Four of these hang the drive plate of a spin coater under its bowl. At 30 machines a year, we need 120.

The bowl is plastic, with four M6 threaded inserts in its underside, 10 mm long in holes 12 mm deep. The drive plate is 10 mm aluminium with 6.6 mm holes. Both patterns are a 176 mm square, and the plate's upper face must lie 45 mm below the bowl. M6 x 20 screws come up through the plate. The plate's edge is 12 mm from the holes' centres, and nothing should stick out past it.

Plate and drives weigh about 7 kg. The worst case is a person leaning on the dispensing arm with 100 N: one post then sees up to 60 N sideways and 100 N of pull. The motor's vibration is constant. Fitters must be able to tighten each post from the side, in little space.

The fitters' access decides the form: hexagon bar, 16 mm across flats, takes an open spanner anywhere along its length. Its corners reach 9.2 mm from the centre, inside the 12 mm to the plate's edge.

The body is 45 mm long between its two faces, which sets the plate's distance. One end has an M6 stud 10 mm long for the insert; the other is tapped M6, 14 mm deep, for the 10 mm of screw that comes through the plate. Saw and lathe do all of it, in aluminium 6061-T6, anodised.

A thread relief 4.5 mm in diameter lets the shoulder seat flat on the bowl. It is also the weakest section. If the stud alone took the load, 60 N x 45 / 2 = 1,350 N mm and the 100 N of pull would give about 160 MPa there, against a yield of roughly 270 MPa. The tightened shoulder takes most of that away.

Tightening can load this neck more than service does. The usual 10 N m for a steel M6 would twist it off, so the post gets 2 N m. That clamps with about 1,700 N, or 105 MPa, and adds at most 2,000 N mm / 17.9 mm³ = 112 MPa of shear: together about 220 MPa, still below yield. The screw from below turns the same way as the stud, so a spanner must hold the post while that screw is tightened.

Under the motor's constant vibration, tightness alone wouldn't keep the stud from working loose, and the neck would then bear the full 160 MPa. So the stud goes into its insert with a drop of low-strength threadlocker, which still lets go before the neck does. A post that has been taken out gets a fresh drop.

CAD program (build123d, mm):

```python
"""Plate post."""

from build123d import *

BOWL_Z = 815
MOTOR_PLATE_T = 10
MOTOR_PLATE_Z = 760
PLATE_TOP = MOTOR_PLATE_Z + MOTOR_PLATE_T
POST_D = 16
POST_STUD = 10
RELIEF_W, RELIEF_DEEP = 2, 0.75  # thread relief for a pitch of 1
ON_BASE = (Align.CENTER, Align.CENTER, Align.MIN)


def holes(points, d, z0, z1):
    with Locations(*[(x, y, z0) for x, y in points]):
        Cylinder(d / 2, z1 - z0, align=ON_BASE, mode=Mode.SUBTRACT)


def hexagon(flats, z0, z1, mode=Mode.ADD):
    with BuildSketch(Plane.XY.offset(z0)) as outline:
        RegularPolygon(flats / 2, 6, major_radius=False)
    extrude(outline.sketch, z1 - z0, mode=mode)


def turn(*profile, mode=Mode.ADD):
    """Revolves a profile of (r, z) about z."""
    with BuildSketch(Plane.XZ) as section:
        Polygon(*profile, align=None)
    revolve(section.sketch, Axis.Z, mode=mode)


def groove(r0, r1, z0, z1):
    turn((r0, z0), (r1, z0), (r1, z1), (r0, z1), mode=Mode.SUBTRACT)


length = BOWL_Z - PLATE_TOP
with BuildPart() as p:
    hexagon(POST_D, 0, length)
    turn((0, length), (3, length), (3, length + POST_STUD - 0.7), (2.3, length + POST_STUD), (0, length + POST_STUD))  # M6, fitted with low-strength threadlocker
    groove(3 - RELIEF_DEEP, 3, length, length + RELIEF_W)
    holes([(0, 0)], 6, 0, 14)  # M6

result = p.part
```
